This conductor carries 800 A from a transformer's bushing spade to eight cable lugs in a damp cabinet, 250 A at most to each; we need 3,000 a year. From the centre of the spade's four 14.3 mm holes (44.45 mm square), the lugs stand in columns 25 mm to one side and 23, 71 and 119 mm to the other, bearing on vertical planes 24.5 mm behind the spade's contact face and 35.5 mm in front, with 1/2-13 bolts 114.3 and 158.8 mm below. Palms up to 16 mm thick end 19 mm above the upper bolt, 25.4 mm washers must seat on an empty outlet, the bolts enter by 13.3 mm under the thickest palm, at 54 N m, and by up to 29.4 mm, only snug, on an empty outlet, a moulded cover grips the metal from 46.8 to 93.8 mm below the centre, and a cable may pull 500 N sideways at any lower bolt.

Eight tapped posts, two bars and an upright pad in one piece avoid internal joints. I cast it in A356 in a permanent die, which 3,000 a year can carry, and have it treated to T6, because the threads need the strength.

The die parts round the bars; posts and pad taper at least 1° away from it. Milling then leaves the pad 11 mm thick and the lug flats 60 mm apart. Opposite bolts enter 29.4 mm at most, so their tips clear.

Posts are 28.6 mm across at the tip. Cut 5 mm off the axis, they give a flat 27.3 mm wide for the washer at the lower bolt, and about 19.5 mm of thread depth there. The flats are 76.5 mm long to suit the palms.

The 500 N pull acts 136.6 mm below the lower pad holes. Bending there is 68,300 / (51.8 × 11² / 6) = 65 MPa, or 86 MPa with the twist from the last column, against a yield of 165.

The part in CadQuery (millimetres):

```python
"""Body.

Z is up and the front looks to -Y. The origin is level with the posts' tips, in line with the
first column and midway between the lug flats. The brief's datum, the centre of the spade's
four holes, lies on the spade's contact face at (25, 5.5, 171.775).
"""

from math import cos, hypot, radians, sin, tan
import cadquery as cq

NEMA_PITCH = 44.45
NEMA_HOLE = 14.3
THREAD_D = 12.7
PARTING_Z = 109
DRAFT = 1
STOCK = 1  # on the contact faces, at their free ends
TIP_R = 1.5
RUNOUT_R = 1  # where the lug flats and the pad's back end
CUT_W, CUT_H = 30, 100  # cuts that run out into the air
POSTS_IN_ROW = 4
POST_PITCH = 48
ROW_Y = 25
POST_D = 28.6  # at the tip
SHOULDER_Z = 81
SHOULDER_FILLET = 2
FLAT_Y = 30  # threads are 1.5 diameters deep, and opposite bolts clear each other on empty outlets
FLAT_LENGTH = 76.5  # takes a lug that ends 3/4 in past its hole; runs out just below the moulded cover
LOWER_BOLT_Z = 13
THREAD_MOUTH_D = 13.5
THREAD_THROUGH = 21
BAR_W = 32.8  # at the parting
BAR_Z = 102
BAR_EDGE_R = 1
POST_FILLET = 7
CROWN_W = 34.5
CROWN_Z = 108.5
CROWN_TOP = 117.5
CROWN_R = 8
LIP_R = 0.5
GAP_X = 76  # centre of the round end of the gap, which goes right through
PAD_X = 25
PAD_TOP = 210
PAD_W = 76.2  # at the top
PAD_T = 11
PAD_TAPER = 2
PAD_TOP_R = 2
PAD_EDGE_R = 2.5
PAD_FILLET = 5.5
PAD_FRONT_Z = 132.5
PAD_FRONT_R = 10
PAD_BACK_Z = 124.5  # flat down to just inside the moulded cover, for spades up to 3.5 in wide
PAD_MARGIN = 16
PAD_MOUTH_D = 16
SLOPE = tan(radians(DRAFT))
SIDES = (-1, 1)
POST_XS = [i * POST_PITCH for i in range(POSTS_IN_ROW)]
ROW_LENGTH = POST_XS[-1]
PAD_CENTRE_Z = PAD_TOP - PAD_MARGIN - NEMA_PITCH / 2


def facing(side, x, depth, z):
    """A plane that looks to the front (side -1) or the back (1), depth from the middle."""
    return cq.Workplane(cq.Plane(origin=(x, side * depth, z), xDir=(1, 0, 0), normal=(0, side, 0)))


def u_outline(width, z):
    """Both bars, each of that width, and the bridge between them, seen from above."""
    r = width / 2
    outer, inner = ROW_Y + r, ROW_Y - r
    mid_x, mid_y = -r * cos(radians(45)), ROW_Y + r * sin(radians(45))
    return (
        cq.Workplane("XY", origin=(0, 0, z))
        .moveTo(-r, -ROW_Y)
        .lineTo(-r, ROW_Y)
        .threePointArc((mid_x, mid_y), (0, outer))
        .lineTo(ROW_LENGTH, outer)
        .threePointArc((ROW_LENGTH + r, ROW_Y), (ROW_LENGTH, inner))
        .lineTo(GAP_X, inner)
        .threePointArc((GAP_X - inner, 0), (GAP_X, -inner))
        .lineTo(ROW_LENGTH, -inner)
        .threePointArc((ROW_LENGTH + r, -ROW_Y), (ROW_LENGTH, -outer))
        .lineTo(0, -outer)
        .threePointArc((mid_x, -mid_y), (-r, -ROW_Y))
        .close()
    )


def crown():
    """The rounded top of both bars and the bridge; its lip is the parting line."""
    return (
        u_outline(CROWN_W, CROWN_Z)
        .extrude(CROWN_TOP - CROWN_Z)
        .faces(">Z").edges().fillet(CROWN_R)
        .faces("<Z").edges().fillet(LIP_R)
    )


def meets_post(edge):
    """Whether the edge is one where a post runs into the underside of a bar."""
    x, y, z = edge.positionAt(0.5).toTuple()
    distance = min(hypot(x - post_x, abs(y) - ROW_Y) for post_x in POST_XS)
    return SHOULDER_Z < z < CROWN_Z and abs(distance - POST_D / 2 - z * SLOPE) < 0.01


def bars():
    """Both bars, the bridge between them, and the round posts."""
    bottom_w = BAR_W - 2 * (PARTING_Z - BAR_Z) * SLOPE
    outlines = [u_outline(bottom_w, BAR_Z).val(), u_outline(BAR_W, PARTING_Z).val()]
    post = cq.Solid.makeCone(POST_D / 2, POST_D / 2 + PARTING_Z * SLOPE, PARTING_Z)
    posts = (
        cq.Workplane("XY", origin=(ROW_LENGTH / 2, 0, 0))
        .rarray(POST_PITCH, 2 * ROW_Y, POSTS_IN_ROW, 2)
        .eachpoint(lambda loc: post.moved(loc))
    )
    return (
        cq.Workplane(obj=cq.Solid.makeLoft(outlines, True))
        .faces("<Z").edges().fillet(BAR_EDGE_R)
        .union(posts)
        .edges().filter(meets_post).fillet(POST_FILLET)
    )


def pad_width(z):
    return PAD_W + 2 * (PAD_TOP - z) * tan(radians(PAD_TAPER))


def cast_pad_thickness(z):
    return PAD_T + 2 * (STOCK + (PAD_TOP - z) * SLOPE)


def pad():
    """The pad as cast."""
    low, high = [
        cq.Sketch().rect(pad_width(z), cast_pad_thickness(z)).vertices().fillet(PAD_EDGE_R)
        for z in (PARTING_Z, PAD_TOP)
    ]
    return (
        cq.Workplane("XY", origin=(PAD_X, 0, PARTING_Z))
        .placeSketch(low, high.moved(cq.Location(cq.Vector(0, 0, PAD_TOP - PARTING_Z))))
        .loft(ruled=True)
    )


def bus():
    """Crown, bars, posts and pad."""
    half_t = cast_pad_thickness(PARTING_Z) / 2
    pad_foot = cq.selectors.BoxSelector(
        (-CROWN_W / 2, -half_t, PARTING_Z + 1), (GAP_X, half_t, CROWN_TOP + 1)
    )
    return crown().union(pad()).edges(pad_foot).fillet(PAD_FILLET).union(bars())


def casting():
    # The outer side of each post ends at the shoulder
    face, outside = FLAT_Y + STOCK, FLAT_Y + CUT_W
    step = (
        cq.Workplane("YZ", origin=(-CUT_W, 0, 0))
        .polyline([(face, 0), (outside, 0), (outside, SHOULDER_Z), (face + SHOULDER_Z * SLOPE, SHOULDER_Z)])
        .close()
        .extrude(ROW_LENGTH + 2 * CUT_W)
        .edges("|X").edges(">Z").edges("<Y").fillet(SHOULDER_FILLET)
    )
    return (
        bus()
        .faces("<Z").edges().fillet(TIP_R)
        .faces(">Z").edges().fillet(PAD_TOP_R)
        .cut(step)
        .cut(step.mirror("XZ"))
    )


def milling(y, z, radius):
    """A cut along the whole row, up and back from y and z, with the cutter's radius."""
    return (
        cq.Workplane("XY")
        .box(ROW_LENGTH + 2 * CUT_W, CUT_W, CUT_H, centered=False)
        .edges("|X").fillet(radius)
        .translate((-CUT_W, y, z))
    )


def faced_casting():
    """The casting with its contact faces milled; each runs out in the cutter's radius."""
    lug_flats = milling(FLAT_Y, FLAT_LENGTH + RUNOUT_R - CUT_H, RUNOUT_R)
    return (
        casting()
        .cut(lug_flats)
        .cut(lug_flats.mirror("XZ"))
        .cut(milling(-PAD_T / 2 - CUT_W, PAD_FRONT_Z - PAD_FRONT_R, PAD_FRONT_R))
        .cut(milling(PAD_T / 2, PAD_BACK_Z - RUNOUT_R, RUNOUT_R))
    )


part = faced_casting()
for side in SIDES:
    # NEMA CC 1 four-hole pad
    part = (
        part.copyWorkplane(facing(side, PAD_X, PAD_T / 2, PAD_CENTRE_Z))
        .rarray(NEMA_PITCH, NEMA_PITCH, 2, 2)
        .cskHole(NEMA_HOLE, PAD_MOUTH_D, 90, PAD_T)
    )
    # 1/2-13 UNC threads for NEMA two-hole lugs
    part = (
        part.copyWorkplane(facing(side, ROW_LENGTH / 2, FLAT_Y, LOWER_BOLT_Z + NEMA_PITCH / 2))
        .rarray(POST_PITCH, NEMA_PITCH, POSTS_IN_ROW, 2)
        .cskHole(THREAD_D, THREAD_MOUTH_D, 90, THREAD_THROUGH)
    )

result = part
```
